- Underside of a glider's left control surface. With a flat 0.5 mm top face it must carry torque from one horn out to the tip.
- Datum: the hinge axis, with s outboard from the wing root, c aft and h up, surface level.
- Top face: underside at h 0.7, from c 1 to 53. Its inboard end is square to the axis, at s 3.
- Horn: 1.5 mm thick, at s 66. Its foot bears on the shell from c 18.5 to 37 and needs one flat slope. Its tab passes through from c 21 to 33.
- Hinge tape sticks to the underside over the first 13 mm.
- The winglet's upright face crosses the axis at s 399 and runs outboard by 0.36 mm per mm aft. The surface droops to 35° and must clear it.
- Torque: 60 N mm.
- Light, dry, 100 a year, no tooling.

A flat strip twists too easily, so the shell is a shallow V that closes a triangle under the top face. The triangle is 42 mm wide and 5.5 mm deep, 115 mm². In 0.5 mm card its torsion constant is about 4 × 115² × 0.5 / 86 = 308 mm⁴. A solid strip of 1.5 mm card, heavier than both faces together, has 60.

One laser-cut piece takes three scored folds. Lands 6 mm wide at the front and 4 mm at the rear are glued to the top face.

The ridge lies at c 17, well forward. The whole horn foot then bears on the long rear slope, which has a slit for the tab, and the hinge tape finds a land and a slope to stick to. The outboard end is cut to clear the winglet by 2 mm at full droop.

The part in build123d (millimetres):

```python
"""Left elevon shell: the underside of the left control surface.

It is drawn in its place on the glider and drooped by 35 degrees. The origin lies under the glider's nose:
x runs along the span to the left, y aft, z up. The brief's c, h and s are the x, y and z of station(0)
with the surface level, and of station(0, DROOP) on the shell as drawn here.
"""

import functools
import math
from build123d import *

SKIN = 1
THIN = 0.5  # the two faces of an elevon
TAPE = 0.15
GLUE = 0.1  # glue line; the horn's slit is so much wider than its tab, and four times as much longer
SCORE_WIDTH, SCORE_DEPTH = 0.6, 0.25  # every fold is scored on its outer face
FLAP = 7
ROOT_X = 132
TIP_X = 490
WING_NOSE = ((75, 89), (367, 94))  # (y, z) at the root and at the tip
WING_TOP = ((58, 85, 370.5), (17, 106, 376), (8, 140, 388), (-1, 177, 397), (-6, 208, 406), (-12, 246, 418))
WING_CHIN = (-45, 85, 91)  # slope, and z of its rear crease at the root and at the tip
WING_FALL, WING_RISE = -2, 14  # slopes of the wing's underside, ahead of the spar and behind it
EDGE_DEPTH = 2 * SKIN + GLUE
WINGLET_AT, WINGLET_TOE = (496, 377), 6  # a point (x, y) of its inner face, and its toe-out
ELEVON_CHORD = 53
ELEVON_ROOT_X, ELEVON_TIP_GAP = 134, 2
ELEVON_LANDS, ELEVON_RIDGE = (7, 49), (17, 5.5)  # its shell leaves the top between these; chord and depth of the ridge
HINGE_GAP = 2  # the slit
DROOP = 35
LINK_AT = 66  # plane of the horn, along the hinge from the root
HORN_THICK = 1.5
HORN_TAB = (21, 33)


def tan(degrees):
    return math.tan(math.radians(degrees))


def polar(length, degrees):
    return Vector(length * math.cos(math.radians(degrees)), length * math.sin(math.radians(degrees)))


def across(x):
    """The plane of a section: its x is the airframe's y, its y the airframe's z."""
    return Plane.YZ.offset(x)


def facet(*corners):
    return Face(Wire.make_polygon(corners))


def run(p, slope, y):
    return Vector(p.X, y, p.Z + (y - p.Y) * tan(slope))


def drop(p, slope, z):
    return Vector(p.X, p.Y + (z - p.Z) / tan(slope), z)


def meet(p, slope_p, q, slope_q):
    return run(p, slope_p, (q.Z - p.Z + p.Y * tan(slope_p) - q.Y * tan(slope_q)) / (tan(slope_p) - tan(slope_q)))


def top_line(nose, rows, k):
    line = [nose]
    for row in rows:
        line.append(run(line[-1], row[0], row[1 + k]))
    return line


def wing_section(x, k):
    top = top_line(Vector(x, *WING_NOSE[k]), WING_TOP, k)
    chin, tail = drop(top[0], WING_CHIN[0], WING_CHIN[1 + k]), top[-1] - Vector(0, 0, EDGE_DEPTH)
    flap = run(tail, WING_TOP[-1][0], tail.Y - FLAP)
    return top, [top[0], chin, meet(chin, WING_FALL, flap, WING_RISE), flap, tail]


class Surface:
    """Flat facets between two sections. Creases count from 0 at the nose: 1, 2 ... on top, -1, -2 ... underneath."""

    def __init__(self, *sections):
        self.first, self.last = 1 - len(sections[0][1]), len(sections[0][0]) - 1
        self.inner, self.outer = ({k: (top if k > 0 else under)[abs(k)] for k in range(self.first, self.last + 1)} for top, under in sections)
        self.normal = {k: (self.outer[k] - self.inner[k]).cross(self.inner[k + 1] - self.inner[k]).normalized() for k in range(self.first, self.last)}

    def spot(self, u, cut, lift=0):
        """Where crease u (a fraction lies between two), lifted off the outer surface, passes through the plane cut."""
        k = math.floor(u)
        if u != k:
            return self.spot(k, cut, lift) * (k + 1 - u) + self.spot(k + 1, cut, lift) * (u - k)
        n, m = self.normal[max(k - 1, self.first)], self.normal[min(k, self.last - 1)]
        p, way = self.inner[k] + (n + m) * (lift / (1 + n.dot(m))), self.outer[k] - self.inner[k]
        return p + way * ((cut.origin - p).dot(cut.z_dir) / way.dot(cut.z_dir))

    def point(self, k, x, y, lift=0):
        """The point of facet k (from crease k to k + 1) over x, y."""
        n, p = self.normal[k], self.inner[k] + self.normal[k] * lift
        return Vector(x, y, p.Z - (n.X * (x - p.X) + n.Y * (y - p.Y)) / n.Z)

    def walls(self, first, last, lift=-SKIN):
        """The inside of the facets between two creases, each as a point and its outward normal."""
        return [(self.inner[k] + self.normal[k] * lift, self.normal[k]) for k in range(first, last)]

    def rails(self, creases, start, end, lift=-SKIN):
        return [(self.spot(u, start, lift), self.spot(u, end, lift)) for u in creases]


WING = Surface(wing_section(ROOT_X, 0), wing_section(TIP_X, 1))


def fold(faces, creases, thick, curve=0):
    """One sheet through flat faces that meet at creases: each face is extruded, each fold revolved.
    A fold is scored, and so thinner, unless it is a curve of that radius."""
    faces, normals, folds = list(faces), [face.normal_at() for face in faces], []
    for k, (a, _) in enumerate(creases):
        n, m = normals[k : k + 2]
        angle, axis = n.get_angle(m), n.cross(m).normalized()
        ridge = 1 if (faces[k].center() - a).dot(axis.cross(n)) < 0 else -1
        radius = (curve or max(thick, SCORE_WIDTH / math.radians(angle))) + thick * (ridge < 0)
        ends = []
        for j, inward in ((k, axis.cross(n) * -ridge), (k + 1, axis.cross(m) * ridge)):
            tangent = Plane(a + inward * (radius * tan(angle / 2)), z_dir=inward)
            faces[j] = faces[j].split(tangent)
            along = [(Vector(v) - a).dot(axis) for v in faces[j].vertices() if abs(tangent.to_local_coords(Vector(v)).Z) < 1e-4]
            ends.append((tangent.origin, min(along), max(along)))
        start, depth = ends[0][0], n * (thick if curve else thick - SCORE_DEPTH)
        p, q = start + axis * max(e[1] for e in ends), start + axis * min(e[2] for e in ends)
        folds.append((facet(p, q, q + depth, p + depth), Axis(start - n * (ridge * radius), axis), angle))
    with BuildPart() as sheet:
        for face, normal in zip(faces, normals):
            extrude(face, amount=thick, dir=normal)
        for profile, axis, angle in folds:
            revolve(profile, axis, angle)
    return sheet.part


def strip(rails, thick=SKIN):
    """A sheet folded along a row of straight rails, which lie on its inner face."""
    return fold([facet(a, b, d, c) for (a, b), (c, d) in zip(rails, rails[1:])], rails[1:-1], thick)


WINGLET_FACE = Plane((*WINGLET_AT, 0), polar(1, 90 + WINGLET_TOE), polar(1, WINGLET_TOE))
HINGE_WAY = (WING.outer[WING.last] - WING.inner[WING.last]).normalized()
HINGE_AFT = Vector(0, 0, 1).cross(HINGE_WAY).normalized()
HINGE_AT = WING.inner[WING.last] - WING.normal[WING.last - 1] * (EDGE_DEPTH + TAPE / 2) + WING.normal[WING.last - 1].cross(HINGE_WAY) * (HINGE_GAP / 2)


def station(along, droop=0):
    """A plane square to the hinge: x aft (along the elevon, if it droops), y up, z outboard."""
    up = HINGE_WAY.cross(HINGE_AFT)
    return Plane(HINGE_AT + HINGE_WAY * along, HINGE_AFT * polar(1, droop).X - up * polar(1, droop).Y, HINGE_WAY)


SHELL_TOP = TAPE / 2 + THIN  # the inner face of the elevon's shell where it is glued to the top, over the hinge's axis
SHELL = (  # its inner face: chord and height
    (HINGE_GAP / 2, SHELL_TOP), (ELEVON_LANDS[0], SHELL_TOP), (ELEVON_RIDGE[0], SHELL_TOP - ELEVON_RIDGE[1]),
    (ELEVON_LANDS[1], SHELL_TOP), (ELEVON_CHORD, SHELL_TOP))
HORN_PLANE = station(LINK_AT, DROOP)


def elevon_end(cut, chord, droop, height=0):
    """How far along the hinge the point of the elevon at that chord meets the plane cut."""
    return (cut.origin - station(0, droop).from_local_coords((chord, height, 0))).dot(cut.z_dir) / HINGE_WAY.dot(cut.z_dir)


ELEVON_ROOT = elevon_end(across(ELEVON_ROOT_X), HINGE_GAP / 2, 0)
ELEVON_TIP = WINGLET_FACE.offset(-ELEVON_TIP_GAP)


def under_shell(chord):
    """The point of the outer face of the shell's rear slope at that chord."""
    ridge, land = Vector(*SHELL[2]), Vector(*SHELL[3])
    way = (land - ridge).normalized()
    return ridge + way * ((chord - ridge.X) / way.X) - Vector(0, THIN / way.X)


@functools.cache
def elevon_shell():
    """A shallow V, glued under the elevon along both edges: the closed section carries the horn's torque to the tip"""
    plane = station(0, DROOP)
    rails = [[plane.from_local_coords((chord, height, along)) for along in (elevon_end(ELEVON_TIP, chord, DROOP, height - SHELL_TOP), ELEVON_ROOT)] for chord, height in SHELL]
    front, rear = (HORN_PLANE.from_local_coords(under_shell(chord)) for chord in HORN_TAB)
    with BuildPart() as shell:
        add(strip(rails, THIN))
        with BuildSketch(Plane((front + rear) / 2, HINGE_WAY, HINGE_WAY.cross(rear - front))):  # slit for the horn
            Rectangle(HORN_THICK + GLUE, (rear - front).length + 4 * GLUE)
        extrude(amount=2 * THIN, both=True, mode=Mode.SUBTRACT)
    return shell.part


part = elevon_shell()
side = 1

with BuildPart() as piece:
    add(part if side > 0 else part.mirror(Plane.YZ))

result = piece.part
```
